A pool robot is lifted by a hollow bar across its tail; this part closes the bar from below and lines both sides of the hand opening, which must stay at least 135 mm wide. Measured from the robot's centreline (x), the midpoint between its axles (y, rearward) and the floor (z), the bar's notch is 155 mm wide at y 202 and 147 at y 221, its roof lies at z 178.8 at y 202 and falls 0.34 mm per mm rearward, three bosses for 2.2 mm screws end at z 177.4 at x 0 and ±43, y 214, and the bar has water vents at x ±21, y 214. A wet hand or a pole hook pulls upward with 150 N at the middle, in sun and chlorinated water, and 50,000 are needed a year.

The pull pushes this part into the bar, so the screws only keep it from dropping out and can be small. What matters is a smooth, round surface for fingers, and resistance to sun, so it is moulded in ASA.

A 1.8 mm skin follows the opening, with 13 mm radii where ceiling meets sides. Walls of the same thickness along the front and rear edges fill the corners between that round skin and the square notch.

The fingers bend over the front and rear edges of the underside. Sharp, these would press into the hand with 150 N, at about 90° in front and, because of the slope, an acute 72° at the rear, so both are rounded by 1 mm. At the rear that takes 1.4 mm of the edge's 1.8 mm height. The slanting lower edges of the sides are still sharp: before the part is made, they too must be rounded by 1 mm on the finger side, which the 1.8 mm skin allows.

Three cups, 9.6 mm across, rise to the bar's bosses. They sink the screw heads about 0.9 mm below the surface, and the middle one passes a hook's pull straight into the bar. Two 2.5 mm holes lie under the vents, so that air and water pass. The sides have 0.3 mm of clearance in the notch.

The part in CadQuery (millimetres):

```python
"""Handle insert. The grey underside of the handle, which runs down both sides of the window."""

import math
import cadquery as cq

DRAFT = 0.7
SCOOP = [(108, 208, 98), (128, 200, 96), (148, 190, 93), (166, 177, 88), (184, 162, 82), (202, 147, 76), (221, 134, 72), (242, 123, 71)]
SCOOP_R = 19
HANDLE_UNDER = 177
HANDLE_FALL = 0.34
INSERT_WALL = 1.8
EDGE_R = 1  # on the front and rear edges, over which the fingers bend
INSERT_SIDE = [(185, 190), (185, 178), (219, 154), (234, 167), (234, 190)]
HANDLE_VENTS = (-21, 21)
HANDLE_VENT_Y = 214
INSERT_SCREWS, INSERT_SEAT = [(0, 214), (43, 214), (-43, 214)], 175.6
TINY = 2.2  # thread-forming screws
CLEAR = {TINY: 2.5}


def tan(degrees):
    return math.tan(math.radians(degrees))


def mirrored(half):
    return [*half, *((-p[0], *p[1:]) for p in reversed(half))]


def outline(plane, points, grow=0):
    """A closed wire through counterclockwise corners (x, y) or (x, y, radius), grown outward all round."""
    wire = None
    for before, here, after in zip([points[-1], *points], points, [*points[1:], points[0]]):
        at = cq.Vector(*here[:2])
        a, b = (at - cq.Vector(*before[:2])).normalized(), (cq.Vector(*after[:2]) - at).normalized()
        turn = math.atan2(a.cross(b).z, a.dot(b))
        at += cq.Vector(a.y + b.y, -a.x - b.x) * (grow / (1 + a.dot(b)))
        r = here[2] + (grow if turn > 0 else -grow) if len(here) > 2 else 0
        run = r * math.tan(abs(turn) / 2)
        start = at - a * run
        wire = wire.lineTo(start.x, start.y) if wire else plane.moveTo(start.x, start.y)
        if r:
            wire = wire.threePointArc(at + (b - a).normalized() * (r / math.cos(turn / 2) - r), at + b * run)
    return wire.close()


def across(points):
    """A side view (y, z), drawn along x."""
    return cq.Workplane("YZ").polyline(points).close().extrude(200, both=True)


def ceiling(y):
    return HANDLE_UNDER - HANDLE_FALL * max(y - SCOOP[5][0], 0)


def under_handle(grow=0):
    """The notch in the deck's bar that the insert takes."""
    plan = mirrored([(78.3, 184), (77.2, 202), (73.3, 221), (73, 242)])
    notch = outline(cq.Workplane("XY", origin=(0, 0, 150)), plan, grow + 0.2).extrude(32, taper=DRAFT)
    return notch.intersect(across([(SCOOP[4][0], 100), *((y, ceiling(y) + INSERT_WALL) for y, *_ in SCOOP[4:]), (SCOOP[-1][0], 100)]))


def handle_window(depth=0):
    """The opening under the handle, inside its insert."""
    sections = []
    for y, floor, half in SCOOP[4:]:
        wide = lambda z: half - INSERT_WALL + 0.4 + depth - (z - floor - SCOOP_R) * tan(1)
        corners = mirrored([(wide(100), 100), (wide(ceiling(y)), ceiling(y) + depth, 13 + depth)])
        sections.append(outline(cq.Workplane("XZ", origin=(0, y, 0)), corners).val())
    return cq.Solid.makeLoft(sections, True)


def insert_plan(inset, wide):
    front, back = 189 + inset - (wide - 84) * 0.29, 224.5 - inset - (wide - 84) * 0.08
    # the bends of 40 end clear of the window's round corners, so that the front edge can be rounded past both
    return [(0, 231 - inset, 400), (-wide, back), (-wide, front), (-58, 196.5 + inset, 40), (0, 201 + inset, 400), (58, 196.5 + inset, 40), (wide, front), (wide, back)]


def insert_block(inset, wide):
    """The plan at z 181, drawn down to z 150; it narrows on the way by the draft."""
    block = outline(cq.Workplane("XY"), insert_plan(inset, wide)).extrude(31, taper=DRAFT)
    return block.rotate((0, 0, 0), (0, 1, 0), 180).translate((0, 0, 181))


lining = (
    insert_block(0, 84)
    .intersect(under_handle(-0.3))
    .cut(insert_block(INSERT_WALL, 90).cut(cq.Workplane(obj=handle_window(INSERT_WALL))))
    .intersect(across(INSERT_SIDE))
)

# screw bosses
boss_z = ceiling(INSERT_SCREWS[0][1] + 5)
bosses = (
    cq.Workplane("XY", origin=(0, 0, boss_z))
    .pushPoints(INSERT_SCREWS)
    .circle(9.6 / 2)
    .extrude(INSERT_SEAT + INSERT_WALL - boss_z, taper=1)
)
window = handle_window()
lining = lining.union(bosses).cut(cq.Workplane(obj=window))

# screw heads, screw holes and vents
below = cq.Workplane("XY", origin=(0, 0, 160))
lining = (
    lining
    .cut(below.pushPoints(INSERT_SCREWS).circle(6 / 2).extrude(INSERT_SEAT - 160))
    .cut(cq.Workplane("XY", origin=(0, 0, 160)).pushPoints(INSERT_SCREWS).circle(CLEAR[TINY] / 2).extrude(20))
    .cut(cq.Workplane("XY", origin=(0, 0, 160)).pushPoints([(x, HANDLE_VENT_Y) for x in HANDLE_VENTS]).circle(2.5 / 2).extrude(20))
)

# the edges to round lie on the window and on the front or rear face, just outside a slightly smaller plan
core = insert_block(0.1, 84).val()


def is_finger_edge(edge):
    middle = cq.Vertex.makeVertex(*edge.positionAt(0.5).toTuple())
    return window.distance(middle) < 0.01 < core.distance(middle)


result = lining.edges().filter(is_finger_edge).fillet(EDGE_R)
```
